- Carries one cup of a two-cup gripper that picks shellfish under water. It swings through 28°.
- Datum: its pivot, x toward the cup, y away from the other jaw.
- Pivot: a 4 mm pin in a polymer bush, 5.5 mm outside and 6 mm long, in a slot 6.4 mm wide.
- Drive: a link on one face, on a 4 mm pin at x 24, y 0.
- Cup: a plastic socket that takes a tongue from x 31 to 53, y 2 to 14, up to 6.1 mm thick. Its side toward the other jaw is open as far as x 39, so the lever may reach below y 2 there. Two M3 screws at x 36 and 47, y 8.
- Load: 5.2 N m of grip, felt at the cup's centre, at x 108, y -15 from the pivot. Knocks there reach 50 N across the arm that carries the gripper, whose clutches then slip, and 150 N along it.
- Sea water and sand. Ten a year.

Everything this lever meets lies in one plane, so a flat plate does the job. It is laser-cut from 6 mm stainless 316, which can come a few tenths thicker and is picked or ground to 6.1 mm at most for the socket. The holes, too small to laser cleanly, are then drilled in a jig, the pivot and pin holes reamed and the M3 holes tapped. The 6 mm matches the bush and leaves 0.4 mm of play in the slot.

The profile is cranked: a straight arm from the pivot to the link's pin, then a 12 mm high tongue set outward to suit the cup's socket. The corners are rounded to 5 mm where the two meet.

The tongue is weakest at its first screw hole. Full grip is 5.2 / 0.108 = 48 N at the cup, so 48 N × 72 mm = 3.5 N m there. On 12 x 6 mm less the 3 mm hole that is about 25 MPa. A 50 N knock in the plate's own plane also gives about 25 MPa there, and about the same bending stress in the lever's 11 mm high arm. A lengthwise knock of 150 N with the jaws shut passes 23 mm from the tongue's middle and gives about 27 MPa. All this is well below the steel's yield of about 200 MPa. A 50 N knock across the plate bends it far more: 50 N × 108 mm = 5.4 N m at the pivot, where the bush leaves 5.5 x 6 mm of steel, is up to 164 MPa. That is below yield with little to spare, and is to be tested.

The part in CadQuery (millimetres):

```python
"""Jaw lever."""

import cadquery as cq

LEVER = 24
LEVER_T = 6
JAW_PIN = 4
JAW_BUSH = 5.5
CUP_BOLTS = [(36, 8), (47, 8)]
TONGUE = (53, 2, 14)

tip, low, high = TONGUE
part = (
    cq.Workplane("XY", origin=(0, 0, -LEVER_T / 2))
    .polyline([(-5.5, -5.5), (LEVER + 5, -5.5), (LEVER + 13, low), (tip, low), (tip, high), (LEVER + 4, high), (LEVER - 6, 5.5), (-5.5, 5.5)])
    .close()
    .extrude(LEVER_T)
    .edges("|Z")
    .fillet(5)
)
part = (
    part.faces(">Z")
    .workplane(origin=(0, 0, 0))
    .pushPoints([(0, 0)])
    .cskHole(JAW_BUSH, JAW_BUSH + 2 * 0.3, 90)
    .pushPoints([(LEVER, 0)])
    .hole(JAW_PIN)
    .pushPoints(CUP_BOLTS)
    .hole(3)
)

result = part
```
